- One of two pistons that push a rigid yoke along an 18 mm bore. The yoke has its own guide, so this part must float at least 0.3 mm across it.
- Datum: yoke centre, y along the bore, x toward the barrel's slot.
- Yoke: end face at y 20; socket 8 x 3.3 mm centred on x -2.5, free down to y 10; a 2 mm cross pin at y 15, for towing by hand only.
- Front: meets an 11 mm rubber washer at y 51. Air must still pass the washer on the return.
- Carries a U-cup (12 mm root, 3.1 mm long), a floating cushion seal (8.5 mm, 2.8 mm long) and an open wear sleeve (15.1 mm inside, 23.3 mm long).
- A 5 mm tube enters the front by 20.5 mm. Next to the washer it has a collar, 6.6 mm across and 1 mm long, which enters too.
- A flexible band fills the bore's slot side. It must be pressed home at the front, and sink 4.8 mm between y 41 and y 23.
- 204 N of drive, 246 N while the air cushion stops the slide; 3 m/s, greased.
- 3,000 a year.

Thrust is small, the shape is intricate and it slides, so it is moulded in acetal along its axis.

- **Float:** a flat web ends in a tongue 7.2 mm wide. The 0.6 degree draft thins it from 3.2 mm at the flange to 2.7 mm at the yoke's face, which gives 0.3 mm each side in the socket. The pin's eye is 2.8 mm, so the pin carries no thrust.
- **Thrust:** five ribs push on the yoke and carry the wear sleeve. None points toward the slot, where the web's edge forms the 15 degree ramp for the band.
- **Flange:** 17.7 mm across, 0.15 mm from the bore, to press the band home.
- **Front:** a 6.2 mm hollow, 21.5 mm deep, clears the tube's tip by 1 mm. Its mouth, 7.4 mm across and 1.5 mm deep, clears the collar by 0.4 mm all round. Six vents, 1 mm wide and 0.9 mm deep, let air past the washer.

The cup's 3.5 mm groove and the cushion seal's gland, 9.4 mm across and 3.2 mm long, are turned after moulding, so no flash crosses a sealing face.

The part in FreeCAD (millimetres):

```python
"""Piston end."""

import math

import FreeCAD as App
import Part
from FreeCAD import Vector

PY = Vector(0, 1, 0)
LEAD = 0.3  # narrows the tongue's tip on each side, and sets the web's outer edge in from the rib's end
DRAFT = 0.6  # degrees, on mouldings
ROOT_R = 0.4  # at the roots of moulded ribs
TAPER = math.tan(math.radians(DRAFT))
BORE = 18  # sized to H9 by the extruder, and hard anodised
DEAD = 75  # yoke's centre to the cylinder's end face, at the end of the stroke
CAP_L = 16.5
BAND_PLAY = 0.15
BAND_FOOT = 41
BAND_LIFT = 4.8
BAND_ANGLE = 15
BAND_SLOPE = math.tan(math.radians(BAND_ANGLE))
BAND_KNEE = BAND_FOOT - BAND_LIFT / BAND_SLOPE
NECK_L = 40
SOCKET_X = -2.5
SOCKET_T = 3.3
PIN_D = 2
PISTON_PIN_Y = 15
MAGNET_L = 20
SPIGOT_L = 6
CUSHION_L = 16
TUBE_NOSE = 2.5
BUMPER_T = 1.5
LIP_SETBACK = 2.5  # the cushion seal's lip, behind the piston's face
TUBE_L = LIP_SETBACK + CUSHION_L + TUBE_NOSE - 0.5  # the lip closes before the nose is right in
PISTON_Y = DEAD - CAP_L - SPIGOT_L - BUMPER_T
NOSE_D, NOSE_T = 14.5, 1.5
CUP_ROOT_D, CUP_GROOVE_W = 12, 3.5
FLANGE_D, FLANGE_T = 17.7, 2  # presses the sealing band home in the slot
FLANGE_FRONT = PISTON_Y - NOSE_T - CUP_GROOVE_W
FLANGE_BACK = FLANGE_FRONT - FLANGE_T
MOUTH_D, MOUTH_L, GLAND_D, GLAND_W = 7.4, 1.5, 9.4, 3.2  # gland of the cushion seal
HOLLOW_D, HOLLOW_L, HUB_D, HUB_FLOOR = 6.2, TUBE_L + 1, 10, 2  # room for the cushion tube
WEB_T, RIB_T, RIB_R, RIB_ANGLE = 3.2, 2.6, 7.5, 60  # five ribs, none toward the slot
TONGUE_W, TONGUE_END = 7.2, MAGNET_L / 2 + 0.2
EYE_D = PIN_D + 0.8  # the pin only tows it when the slide is moved by hand
VENT_COUNT, VENT_W, VENT_DEEP = 6, 1, 0.9  # they let air past the bumper on the return stroke, and are too narrow for its rubber to fill


def drafted_cone(radius, length, y):
    """A cone along the bore that starts at y and narrows by the draft toward -y."""
    return Part.makeCone(radius, radius - length * TAPER, length, Vector(0, y, 0), -PY)


def web_outline(y, inset):
    """The web's section at y, set in on every side."""
    x, z = BORE - inset, WEB_T / 2 - inset
    return Part.makePolygon([Vector(-x, y, -z), Vector(x, y, -z), Vector(x, y, z), Vector(-x, y, z), Vector(-x, y, -z)])


def rib_outline(y, inset):
    """The section at y of a rib along +x, with round corners, set in on every side."""
    x0, x1, z, r = inset, RIB_R - inset, RIB_T / 2 - inset, RIB_T / 3 - inset
    k = r * (1 - math.sqrt(0.5))  # from the corner to the middle of its arc, along each axis

    def p(px, pz):
        return Vector(px, y, pz)

    curves = [
        Part.LineSegment(p(x0 + r, -z), p(x1 - r, -z)),
        Part.Arc(p(x1 - r, -z), p(x1 - k, -z + k), p(x1, -z + r)),
        Part.LineSegment(p(x1, -z + r), p(x1, z - r)),
        Part.Arc(p(x1, z - r), p(x1 - k, z - k), p(x1 - r, z)),
        Part.LineSegment(p(x1 - r, z), p(x0 + r, z)),
        Part.Arc(p(x0 + r, z), p(x0 + k, z - k), p(x0, z - r)),
        Part.LineSegment(p(x0, z - r), p(x0, -z + r)),
        Part.Arc(p(x0, -z + r), p(x0 + k, -z + k), p(x0 + r, -z)),
    ]
    return Part.Wire([c.toShape() for c in curves])


def piston_blank():
    """The piston end as it leaves the mould, before its two grooves are turned and its pin hole is drilled."""
    back, ramp = NECK_L / 2, BORE / 2 - 3 * BAND_PLAY
    hub_l = HOLLOW_L + HUB_FLOOR - (PISTON_Y - FLANGE_BACK)
    nose_l, gland_end = PISTON_Y - FLANGE_FRONT, MOUTH_L + GLAND_W
    rib_l = FLANGE_BACK - back

    end = Part.makeLoft([web_outline(FLANGE_BACK, 0), web_outline(TONGUE_END, (FLANGE_BACK - TONGUE_END) * TAPER)], True, True)
    # the web's edge toward the slot is the sealing band's ramp, its end the tongue
    tongue, slim = (SOCKET_X - TONGUE_W / 2, SOCKET_X + TONGUE_W / 2), (back - TONGUE_END) * TAPER + LEAD
    points = [(-RIB_R + LEAD, FLANGE_BACK), (-RIB_R + LEAD + rib_l * TAPER, back), (tongue[0], back), (tongue[0] + slim, TONGUE_END),
              (tongue[1] - slim, TONGUE_END), (tongue[1], back), (ramp - BAND_LIFT - 0.05, back), (ramp - BAND_LIFT, BAND_KNEE),
              (ramp, BAND_FOOT), (FLANGE_D / 2 + 0.05, FLANGE_BACK)]
    outline = Part.makePolygon([Vector(x, y, -WEB_T) for x, y in points + points[:1]])
    end = end.common(Part.Face(outline).extrude(Vector(0, 0, 2 * WEB_T)))
    # the ramp runs out into the flange's rim
    end = end.common(drafted_cone(FLANGE_D / 2, FLANGE_BACK, FLANGE_BACK))

    # the ribs carry the wear ring, and the thrust
    rib = Part.makeLoft([rib_outline(FLANGE_BACK, 0), rib_outline(back, rib_l * TAPER)], True, True)
    for angle in range(RIB_ANGLE, 360, RIB_ANGLE):
        end = end.fuse(rib.rotated(Vector(0, 0, 0), PY, angle)).removeSplitter()
    end = end.fuse(drafted_cone(HUB_D / 2, hub_l, FLANGE_BACK)).removeSplitter()

    # the roots along the hub, and those between the web and the ribs beyond it
    roots = []
    for e in end.Edges:
        c = e.CenterOfMass
        if e.BoundBox.YLength > HUB_D / 2 and c.y > back and abs(c.x) > 1 and math.hypot(c.x, c.z) < HUB_D / 2:
            roots.append(e)
    end = end.makeFillet(ROOT_R, roots)

    end = end.fuse(Part.makeCylinder(FLANGE_D / 2, FLANGE_T, Vector(0, FLANGE_BACK, 0), PY)).removeSplitter()
    nose = Part.makeCone(NOSE_D / 2 + nose_l * TAPER, NOSE_D / 2, nose_l, Vector(0, FLANGE_FRONT, 0), PY)
    end = end.fuse(nose).removeSplitter()
    end = end.cut(drafted_cone(MOUTH_D / 2, gland_end, PISTON_Y))
    end = end.cut(drafted_cone(HOLLOW_D / 2, HOLLOW_L, PISTON_Y))
    vent = Part.makeBox(NOSE_D, VENT_DEEP, VENT_W, Vector(0, PISTON_Y - VENT_DEEP, -VENT_W / 2))
    for i in range(VENT_COUNT):
        end = end.cut(vent.rotated(Vector(0, 0, 0), PY, i * 360 / VENT_COUNT))
    return end


end = piston_blank()
cup_groove = Part.makeCylinder(BORE, CUP_GROOVE_W, Vector(0, FLANGE_FRONT, 0), PY).cut(
    Part.makeCylinder(CUP_ROOT_D / 2, CUP_GROOVE_W, Vector(0, FLANGE_FRONT, 0), PY))
end = end.cut(cup_groove)
end = end.cut(Part.makeCylinder(GLAND_D / 2, GLAND_W, Vector(0, PISTON_Y - MOUTH_L - GLAND_W, 0), PY))
end = end.cut(Part.makeCylinder(EYE_D / 2, SOCKET_T, Vector(SOCKET_X, PISTON_PIN_Y, -SOCKET_T / 2)))

result = end.removeSplitter()
Part.show(result)
```
